- Turns with a drive's output shaft and presses a limit switch at each end of its travel. Two drives a machine, so 500 a year.
- Datum: shaft axis; heights from the gear's mid-plane.
- Shaft 19.96 mm, plain and round here. The cam's angle is set at assembly and must then hold.
- Switch rollers rest 20.6 mm from the axis, trip at 22.0 and may be pushed out to 22.5. They run at heights 34.1 to 36.7.
- A switch must stay pressed for at least 3° after it trips, and be free elsewhere.
- Screw heads on 24.5 mm radius, 5.7 mm across, reach height 34.2; a cover lies at 40.5. In one of the two drives a plug shuts the cover's hole over the shaft's end, and its rim reaches in to 39.8.
- Only the rollers' light spring force acts; slow motion in a dry housing.

Half a millimetre separates tripping from overtravel, so the lobe's radius is set midway, at 22.25 mm. The rest of the cam is a 20 mm radius hub, 0.6 mm clear of the resting roller.

Milling outline and bore in one set-up keeps the lobe true to the shaft. With only a spring roller on it, 6061 is hard enough.

The lobe's crest spans 25°, far more than the 3° for which the switch must stay pressed. Its flanks are straight, touch the hub and rise at 26°, so the roller climbs without a step from either side.

The cam is 5 mm thick. Set at height 34.6, it passes over the screw heads, covers most of the roller's width and stays under the cover, 0.2 mm clear of the plug's rim. One M3 set screw opposite the lobe fixes the angle; the metal there is 10 mm deep, and the running surface stays whole.

CAD program (CadQuery, mm):

```python
"""Limit cam. z = 0 is its face toward the cover, at height 39.6; z points back to the gear."""

import math
import cadquery as cq

SHAFT_D = 20
SWITCH_R = 34
SWITCH_LEAD = 16.5
SWITCH_PRESSED = 11.75
CAM_T = 5
CAM_HUB_R = 20
CAM_LOBE_R = SWITCH_R - SWITCH_PRESSED
CAM_LOBE = SWITCH_LEAD - 4


def sin(degrees):
    return math.sin(math.radians(degrees))


def cos(degrees):
    return math.cos(math.radians(degrees))


def polar(radius, degrees):
    return radius * cos(degrees), radius * sin(degrees)


def make_limit_cam():  # the lobe is at +x; its flanks touch the hub and rise at 26 degrees
    foot = CAM_LOBE + math.degrees(math.acos(CAM_HUB_R / CAM_LOBE_R))
    cam = (
        cq.Workplane("XY")
        .moveTo(*polar(CAM_HUB_R, -foot))
        .lineTo(*polar(CAM_LOBE_R, -CAM_LOBE))
        .threePointArc((CAM_LOBE_R, 0), polar(CAM_LOBE_R, CAM_LOBE))
        .lineTo(*polar(CAM_HUB_R, foot))
        .threePointArc((-CAM_HUB_R, 0), polar(CAM_HUB_R, -foot))
        .close()
        .extrude(CAM_T)
    )
    shaft = cq.Workplane("XY").circle(SHAFT_D / 2).extrude(CAM_T)
    bore = cq.Workplane("YZ", origin=(-CAM_HUB_R, 0, CAM_T / 2)).circle(3 / 2).extrude(CAM_HUB_R)
    return cam.cut(shaft).cut(bore)


result = make_limit_cam()
```
